The battery box on an exoskeleton's back needs a cover that comes off without tools for a change of pack. From the centre of the opening, the box measures 166 × 80 mm outside with 6 mm corners and 161 × 75 inside, and has M3 threads at 77.5 and 34.5 mm in four 9 mm corner pillars. The pack is 130 × 70 mm, weighs 1 kg and lies 7.7 mm toward one end, with its top 2 mm below the rim; it must not slide into the wiring bay at the other end, which needs air. It will be made 40 times a year and used indoors.

Lips, a stop for the pack and vents on one small cover would need a mould, which 40 a year don't pay for. So it is printed in PA12 powder.

The plate is 2.5 mm thick. Four lips, 6 mm deep and 1.8 thick, stiffen it and drop into the box with 0.3 mm of play, so it finds its place before the thumb screws go into their 3.4 mm holes. The long lips pass the pack by 0.4 mm, and all four end 2 mm short of the corner pillars.

A tongue, 40 mm wide, 3 thick and 10 deep, reaches down 0.3 mm from the pack's end and keeps it out of the wiring bay. Three slots of 22 × 2 mm above the bay let warm air out. The outer edge has a 0.8 mm chamfer.

The model, in build123d:

```python
"""Lid."""

from build123d import *

CLEAR = {2: 2.4, 3: 3.4, 4: 4.5, 5: 5.5, 6: 6.6}
BOX_W = 166
BOX_H = 80
BOX_WALL = 2.5
BATTERY = (130, 70, 54)
BATTERY_X = 7.7
LID_SCREWS = [(x, y) for x in (-77.5, 77.5) for y in (-34.5, 34.5)]
LOW = (Align.CENTER, Align.CENTER, Align.MIN)


def vent_slots(count, length=22):
    with BuildSketch() as vents:
        with GridLocations(6, 0, count, 1):
            SlotOverall(length, 2, rotation=90)
    return vents.sketch


with BuildPart() as lid:
    with BuildSketch():
        RectangleRounded(BOX_W, BOX_H, 6)
    extrude(amount=BOX_WALL)
    chamfer(lid.edges().group_by(Axis.Z)[-1], 0.8)
    with BuildSketch():  # lips that stiffen it, and locate it in the box
        with GridLocations(0, BOX_H - 2 * BOX_WALL - 2.4, 1, 2):
            Rectangle(BOX_W - 24, 1.8)
        with GridLocations(BOX_W - 2 * BOX_WALL - 2.4, 0, 2, 1):
            Rectangle(1.8, BOX_H - 24)
    extrude(amount=-6)
    with Locations((BATTERY_X - BATTERY[0] / 2 - 1.8, 0, -10)):
        Box(3, 40, 10, align=LOW)  # keeps the battery out of the bay
    with BuildSketch():
        with Locations(*LID_SCREWS):
            Circle(CLEAR[3] / 2)
        with Locations((15 - BOX_W / 2, 0)):
            add(vent_slots(3))
    extrude(amount=BOX_WALL, mode=Mode.SUBTRACT)

result = lid.part
```
